This pin is the hinge of a grapple's shell. Along its axis, from the inner plate's inner face, it meets: the shell's inner plate from 0 to 10 mm, the frame's bush from 11 to 41, and the shell's outer plate from 42 to 54. All bores are 35 mm. The pin must turn with the shell, so that only the bush wears. A stop block on the inner face offers a flat 18.5 mm from the axis.

Inside, there is little room. A 90 mm cylinder barrel passes, with its axis 49 mm from the inner face, and sinks to 36 mm above the pin's axis. Outside, a shell plate comes within 32 mm of the axis.

The worst load is 222 kN, at a standstill. Grease must go in from outside, to the middle of the bush. Four per tool, 1,200 a year.

The barrel decides the head. An 8 mm head would strike it; a 4 mm one, 43 mm across with its edge chamfered, passes with nearly 3 mm to spare. A flat on the head, 18 mm from the axis, meets the stop block and makes the pin turn with the shell.

The shank is 34.93 mm, for 0.07 mm of running play. In double shear 222 kN gives about 118 MPa, even where the grease bore takes some of the section. Bending asks more: 222 kN / 8 x (30 + 4 x 1 + 2 x 11) mm is 1.55 kNm, or about 370 MPa in the shank. The bush presses hard, too, so I use 42CrMo4, quenched and tempered to a yield point of 650 MPa, turned, induction hardened and ground. A shallow undercut behind the head lets the grinding wheel run out.

An M20 x 1 thread at the outer end takes a washer and a ring nut, well inside the 32 mm. The nipple's M6 hole is in the same end. From there a 5 mm bore leads to a 4 mm cross hole, 26 mm from the head, at the middle of the bush.

The part in CadQuery (millimetres):

```python
"""Pivot pin. Its head lies inside the frame; it is greased from its tip, outside.
z = 0 is under the head, on the inner plate's inner face; the shank runs along -z."""

import cadquery as cq

PIVOT_D, PIN_PLAY = 35, 0.07
SIDE_PLAY = 1
EAR_T = 10
LUG_T = 12
EAR_Y = 80  # from the tool's middle: inner face of the shell's inner plate
FRAME_W = 230
BOSS_COLLAR = 6
BOSS_Y = EAR_Y + EAR_T + SIDE_PLAY
BOSS_L = FRAME_W / 2 + BOSS_COLLAR - BOSS_Y
LUG_Y = BOSS_Y + BOSS_L + SIDE_PLAY
FLAT_LAND = 0.5
THIN_HEAD_T, THIN_HEAD_RIM = 4, 4  # heads that the barrel passes
PIN_THREAD, PIN_PITCH, PIN_THREAD_L, PIN_RELIEF, PIN_END_PLAY = 20, 1, 12, 2, 0.6
UNDERCUT, UNDERCUT_L, UNDERCUT_RAMP, UNDERCUT_R = 0.5, 4, 2, 0.6  # grinding relief under the head
NIPPLE_THREAD, NIPPLE_DEPTH, GREASE_BORE, GREASE_CROSS = 6, 8, 5, 4
PIVOT_GRIP = LUG_Y + LUG_T - EAR_Y
PIVOT_TIP = -PIVOT_GRIP - PIN_END_PLAY - PIN_THREAD_L
GREASE_AT = EAR_T + SIDE_PLAY + BOSS_L / 2


def pin(d, grip, head_d, head_t):
    r, t, shoulder = (d - PIN_PLAY) / 2, PIN_THREAD / 2, -grip - PIN_END_PLAY
    tip, neck = shoulder - PIN_THREAD_L, t - 0.8 * PIN_PITCH
    body = (
        cq.Workplane("XZ")
        .polyline([
            (0, tip), (t - 1, tip), (t, tip + 1), (t, shoulder - PIN_RELIEF),
            (neck, shoulder - PIN_RELIEF), (neck, shoulder), (r - 1, shoulder), (r, shoulder + 2),
            (r, -UNDERCUT_L), (r - UNDERCUT, UNDERCUT_RAMP - UNDERCUT_L),
        ])
        .lineTo(r - UNDERCUT, -UNDERCUT_R)
        .tangentArcPoint((r - UNDERCUT + UNDERCUT_R, 0), relative=False)
        .lineTo(head_d / 2, 0)
        .lineTo(head_d / 2, head_t - 1.5)
        .lineTo(head_d / 2 - 1.5, head_t)
        .lineTo(0, head_t)
        .close()
        .revolve(360, (0, 0), (0, 1))
    )
    flat = (
        cq.Workplane("XY")
        .box(head_d, head_d, head_t, centered=(False, True, False))
        .translate((d / 2 + FLAT_LAND, 0, 0))
    )
    return body.cut(flat)


tip_plane = cq.Workplane("XY", origin=(0, 0, PIVOT_TIP))
nipple = tip_plane.circle(NIPPLE_THREAD / 2).extrude(NIPPLE_DEPTH)
bore = tip_plane.circle(GREASE_BORE / 2).extrude(GREASE_CROSS - GREASE_AT - PIVOT_TIP)
cross = cq.Workplane("XZ", origin=(0, 0, -GREASE_AT)).circle(GREASE_CROSS / 2).extrude(-PIVOT_D)

result = (
    pin(PIVOT_D, PIVOT_GRIP, PIVOT_D + 2 * THIN_HEAD_RIM, THIN_HEAD_T)
    .cut(nipple)
    .cut(bore)
    .cut(cross)
)
```
